A small air cylinder swings a hook under each carton that a robot gripper holds. The cylinder hangs from the back of the moving jaw, and this part is its upper pivot.

- The jaw is a 15 mm aluminium plate with a rubber pad on the far side, so nothing may stand out there.
- The pivot axis lies 77 mm behind the jaw's back face and parallel to it, level.
- The cylinder ends in a fork with a 12.4 mm slot, open for 30 mm below the pin. A 10 mm grooved pin joins them and must stay in this part while the fork rocks on it.
- The cylinder pushes up or pulls down with up to 480 N, once or more per pick.
- Room behind the jaw: 95 mm.
- 800 a year; damp air.

The fork's slot sets the thickness: 12 mm plate leaves 0.4 mm of play. In mild steel, a grooved pin pressed into a reamed 10 mm hole stays tight.

The push of 480 N on a 77 mm lever gives 37 Nm at the jaw. I make the root 60 mm high, which spreads that over a long contact face; the bending stress there is only about 5 MPa. From 25 mm out, the plate tapers to 20 mm at its tip, so the fork can rock without touching it. The tip ends 11 mm past the pin's centre, leaving 6 mm of metal round the hole.

Two M6 threads, 36 mm apart, are tapped 10.5 mm deep into the root's edge. The screws come through the jaw from the pad's side, with their heads sunk. The outline is laser-cut; pin hole and threads are made in a jig, since the pivot's height, midway between the threads, sets the hook's angle: the cylinder stands upright at both ends of its stroke and works 50 mm out from the hook's hinge, so 1 mm of height turns the hook by about 1.1°. 1 mm of distance from the jaw hardly turns it at all. It is tumbled and zinc-plated.

CAD program (build123d, mm):

```python
"""Cylinder bracket. X points away from the jaw, whose back face lies at x = 147, and Z points up; the pivot's axis runs along Y at x = 224, z = -455."""

import math
from typing import NamedTuple
from build123d import *

CUT = Mode.SUBTRACT
PITCH = {3: 0.5, 4: 0.7, 5: 0.8, 6: 1, 8: 1.25, 10: 1.5, 12: 1.75, 16: 2, 18: 1.5, 20: 2.5, 22: 1.5, 24: 3}


class Holes(NamedTuple):
    """Like holes in one face, whose normal points out of the metal. kind: drill, tap or ream; seat: a counterbore's diameter and depth; fine: a fine thread's pitch."""
    face: Plane
    at: list
    d: float
    depth: float
    kind: str = "drill"
    through: bool = True
    seat: tuple = None
    fine: float = None

    @property
    def pitch(self):
        return self.fine or PITCH.get(self.d, 0)


def tapped(face, at, size, depth, through=False, fine=None):
    return Holes(face, at, size, depth, "tap", through, fine=fine)


def grid(us, vs):
    return [(u, v) for u in us for v in vs]


def both(size):
    return -size, size


def right(y, x=0, z=0):
    return Plane((x, y, z), (1, 0, 0), (0, -1, 0))


def back(x, y=0, z=0):
    return Plane((x, y, z), (0, -1, 0), (-1, 0, 0))


PLATE_T = 15
MOVING_JAW_X = 132
HOOK_STROKE = 100
HINGE_X = 174
HINGE_Z = -815
HOOK_ARM, HOOK_PIVOT_Z, LEVER_T, CLEVIS_PIN = HOOK_STROKE / 2, -455, 12, (10, 28)
JAW_FACE = MOVING_JAW_X + PLATE_T
RIB_SCREWS, BRACKET_SCREWS, BLOCK_SCREWS = grid([0], (-370, -480, -620)), grid([0], (HOOK_PIVOT_Z - 18, HOOK_PIVOT_Z + 18)), grid(both(10), [HINGE_Z])
RIB_HOLES, BRACKET_HOLES, BLOCK_HOLES = (tapped(back(JAW_FACE), at, 6, 10.5) for at in (RIB_SCREWS, BRACKET_SCREWS, BLOCK_SCREWS))
BRACKET_PIN = Holes(right(-LEVER_T / 2), [(HINGE_X + HOOK_ARM, HOOK_PIVOT_Z)], CLEVIS_PIN[0], LEVER_T, "ream")


def prism(face, corners, height, radius=0, taper=0, mode=Mode.ADD):
    """Extrudes a polygon with rounded corners from a face."""
    with BuildSketch(face) as outline:
        with BuildLine():
            Polyline(*corners, close=True)
        make_face()
        if radius:
            fillet(outline.vertices(), radius)
    shape = outline.sketch.face()
    shape = shape if shape.normal_at().dot(face.z_dir) * height > 0 else -shape
    extrude(shape, abs(height), taper=taper, mode=mode)


def turned(profile, face=Plane.XY, blends=(), mode=Mode.ADD):
    """Revolves (radius, height) corners about the face's normal. blends: (corner number, radius)."""
    with BuildSketch(Plane(face.origin, face.x_dir, -face.y_dir)) as half:
        with BuildLine():
            Polyline(*profile, close=True)
        make_face()
        for corner, radius in blends:
            fillet(half.vertices().sort_by_distance((*profile[corner], 0))[0], radius)
    revolve(half.sketch, Axis(face.origin, face.z_dir), mode=mode)


def pilot_hole(h):
    """Diameter and full depth of the drill that goes first."""
    if h.kind == "tap":
        return round(h.d - h.pitch + 0.01, 1), h.depth + 3 * h.pitch
    return (h.d - 0.3, h.depth + 0.5) if h.kind == "ream" else (h.d, h.depth)


def drill(*patterns):
    cutters = []
    for h in patterns:
        core, deep = pilot_hole(h)
        mouth = [(h.seat[0] / 2, 0), (h.seat[0] / 2, -h.seat[1]), (h.d / 2, -h.seat[1])] if h.seat else [(h.d / 2, 0)]
        run_out = [(core / 2, -h.depth), (core / 2, -deep)] if core < h.d else []
        end = [(0, -h.depth)] if h.through else [*run_out, (0, -deep - core / 2 * math.tan(math.radians(20)))]
        with BuildPart() as cutter:
            turned([(0, 0), *mouth, (h.d / 2, -h.depth), *end])
        cutters += [h.face.location * Pos(u, v) * cutter.part.solid() for u, v in h.at]
    add(cutters, mode=CUT)


tip = HINGE_X + HOOK_ARM + 11
with BuildPart() as bracket:
    prism(right(LEVER_T / 2, 0, HOOK_PIVOT_Z), [(JAW_FACE, -30), (JAW_FACE + 25, -30), (tip, -10), (tip, 10), (JAW_FACE + 25, 30), (JAW_FACE, 30)], LEVER_T, 4)
    drill(BRACKET_PIN, BRACKET_HOLES)

result = bracket.part
```
